Dust has to be wiped off a slide's guide shafts, and a film of oil left on them, at speeds up to 1.5 m/s. Four pads do this on each carriage, 1,600 a year.

Each pad sits in a plastic socket, 7 mm high and 2.6 mm wide along the shaft, shut on every side but the one that faces the shaft. The shaft is 8 mm in diameter. Measured from its axis, the socket's floor is 8.4 mm away and its mouth 4.6 mm. The rail's wall begins 2.3 mm from the axis on the same side and must not be touched. Oil reaches the pad through a small hole in the socket. Nothing else can hold the pad in place.

The pad must store oil, give way to the shaft and stay put without a fastener. Felt does all three, and a steel-rule die cuts the outline from strip in one stroke.

The strip is 3 mm thick. The 2.6 mm socket squeezes it by about an eighth, which stops it from rattling. The outline is 7 mm high and 5.5 mm long.

The nose is hollowed to a 3.4 mm radius about the shaft's axis, 0.6 mm less than the shaft's own. The shaft therefore presses the 5 mm long middle of the pad back by 0.6 mm, again about an eighth. That keeps contact as the felt wears, and holds the pad in its socket. The tips of the nose stop 0.6 mm short of the rail's wall. Corners are rounded to 0.5 mm.

The part in build123d (millimetres):

```python
"""Wiper."""

from build123d import *

GUIDE_D = 8
ROLLER_REACH = 14.8  # from its axis to the guide shaft's
ROLLER_X = 6
GUIDE_X = ROLLER_X + ROLLER_REACH
WIPER_T, WIPER_H, WIPER_X, WIPER_PRESS = 3, 7, 17.9, 0.6  # oiled felt, squeezed an eighth by its socket and as much by the shaft
SLOT_X = 12.4


def wiper_outline():
    """A pad whose hollow nose rubs on a guide shaft; the shaft keeps it in its socket. x is measured from the middle of the rail, and the shaft's axis lies at x = GUIDE_X, y = 0."""
    with BuildSketch() as outline:
        with Locations((SLOT_X, 0)):
            Rectangle(WIPER_X - SLOT_X, WIPER_H, align=(Align.MIN, Align.CENTER))
        with Locations((GUIDE_X, 0)):
            Circle(GUIDE_D / 2 - WIPER_PRESS, mode=Mode.SUBTRACT)
        fillet(outline.vertices(), 0.5)
    return outline.sketch


with BuildPart() as wiper:
    extrude(wiper_outline(), amount=WIPER_T / 2, both=True)

result = wiper.part
```
